Below a servo's output gear, a thin axle has to carry the gear's lower end, let an intermediate gear spin freely on it at up to 1,600 rpm, and turn a position sensor without play. Heights are from the thrust floor of a plastic bearing, whose 1.40 mm hole reaches up 1.3 mm and whose floor has a 1.1 mm hole: the intermediate gear, also bored 1.40 mm, runs from 2.8 to 5.7 mm, the output gear's blind 1.40 mm bore starts at 5.8 mm and is 3.7 mm deep, and the sensor's D-shaped hole, 0.98 mm round and 0.78 mm across its flat, lies from 0.9 to 2.7 mm below. The bearing pushes sideways with up to 35 N in a jam, a push on the output must end on the thrust floor, and 100,000 pieces are needed a year.

Bending decides the material. The side load acts 5.15 mm from the output gear, and 35 × 5.15 / 0.258 mm³ gives about 700 MPa in a 1.38 mm axle. Brass or soft steel would bend, so this is stainless 420, hardened to about 50 HRC.

A header forms the stepped blank and its knurl quickly from wire; journal, end and flat are ground after hardening. The 1.38 mm journal runs with 0.02 mm play in both the bearing and the intermediate gear. Above it, 3.4 mm of knurl at 1.46 mm grips the output gear's bore.

At the bottom the axle steps down to 1.0 mm, and the step is the shoulder that lands on the thrust floor. The thin end is 2.8 mm long, with a flat over its last 2.2 mm that leaves 0.8 mm. It is 0.02 mm tight in the sensor, which therefore follows without play and carries no thrust.

CAD program (FreeCAD, mm):

```python
"""Output spindle. z = 0 is the thrust shoulder."""

import FreeCAD as App
import Part
from FreeCAD import Vector

FACE = {1: 0.7, 2: 0.8, 3: 1.2, 4: 3.0}
GEAR_GAP = 0.5
SMALL_CHAMFER = 0.1
BORE_D = {0: 1.0, 1: 1.0, 2: 1.4, 3: 1.0}  # of each pinion
RUN_PLAY = 0.02  # off each shaft
DECK_Z = 16.1
PIN_BOSS_H = 0.3
WHEEL_Z = {1: DECK_Z + PIN_BOSS_H}
for gear in (2, 3, 4):
    WHEEL_Z[gear] = WHEEL_Z[gear - 1] + FACE[gear - 1] + GEAR_GAP
OUTPUT_Z = WHEEL_Z[4]
SPINDLE_D, SPINDLE_KNURL_D, SPINDLE_GRIP = BORE_D[2] - RUN_PLAY, 1.46, 3.4  # the knurl is drawn plain
SHOULDER_Z = 14.8
KEY_D = 1.0
KEY_FLAT = 0.8
KEY_L = 2.8
KEY_FLAT_L = 2.2

knurl = OUTPUT_Z - SHOULDER_Z
spindle = Part.makeCylinder(SPINDLE_D / 2, knurl).multiFuse([
    Part.makeCylinder(SPINDLE_KNURL_D / 2, SPINDLE_GRIP, Vector(0, 0, knurl)),
    Part.makeCylinder(KEY_D / 2, KEY_L, Vector(0, 0, -KEY_L)),
]).removeSplitter()

ends = [e for e in spindle.Edges
        if abs(e.CenterOfMass.z + KEY_L) < 1e-4
        or abs(e.CenterOfMass.z - knurl - SPINDLE_GRIP) < 1e-4]
spindle = spindle.makeChamfer(SMALL_CHAMFER, ends)

flat = Part.makeBox(KEY_D, KEY_D, KEY_FLAT_L, Vector(KEY_FLAT - KEY_D / 2, -KEY_D / 2, -KEY_L))
result = spindle.cut(flat)
Part.show(result)
```
